- Closes a pocket in the underside of a drone's wing and carries the two motor controllers inside it.
- Datum: centre of the pocket; x along the span, y along the chord.
- Pocket's seat: 97 × 73 with corners of radius 4, sunk 1.6 below the wing's surface.
- Screws: four 2.2 mm tapping screws at x ±44, y ±32.
- Controllers: 52 × 24 each, centred at y ±15, lying on the inner face. Each has cooling fins, 40 × 18 and 3 deep, that must reach the outside air.
- Load: about 3 N from controllers and plugs at 4 g.
- The fins are hot after a climb; the outside meets rain and airflow.
- It comes off for service with the controllers attached.
- 200 a year.

A flat lid next to hot fins should not soften, so it is 1 mm aluminium 6061, cut by laser and painted. It needs no bend: the seat is flat and the load is only 3 N.

The plate is 96 × 72 mm, which leaves 0.5 mm all round in the seat. At 1 mm thick it lies 0.6 mm inside the wing's surface.

Two openings of 41 × 19 mm let the fins through with 0.5 mm to spare on each side. The fins then stand 2 mm out of the plate, in the airflow. Round each opening the controller still rests on the plate, 2.5 mm along its sides and 5.5 mm at its ends, so it can't drop through. An 11 mm strip remains between the openings.

Four 2.4 mm holes pass the tapping screws. The controllers are taped to the lid, so all three come down together.

CAD program (CadQuery, mm):

```python
"""Controller cover."""

import cadquery as cq

CLEAR_TAPPING = 2.4
BAY_L = 96
BAY_W = 72
BAY_PITCH = 30
ESC_SINK = (40, 18, 3)
COVER_T = 1


def corners_of(width, length):
    return [(x * width / 2, y * length / 2) for y in (-1, 1) for x in (1, -1)]


BAY_SCREWS = corners_of(BAY_L - 8, BAY_W - 8)

sink_windows = (
    cq.Workplane("XY")
    .rarray(1, BAY_PITCH, 1, 2)
    .rect(ESC_SINK[0] + 1, ESC_SINK[1] + 1)
    .extrude(COVER_T, both=True)
    .edges("|Z")
    .fillet(1)
)

cover = (
    cq.Workplane("XY")
    .box(BAY_L, BAY_W, COVER_T)
    .edges("|Z")
    .fillet(3.5)
    .cut(sink_windows)
    .cut(
        cq.Workplane("XY")
        .pushPoints(BAY_SCREWS)
        .circle(CLEAR_TAPPING / 2)
        .extrude(COVER_T, both=True)
    )
)

result = cover
```
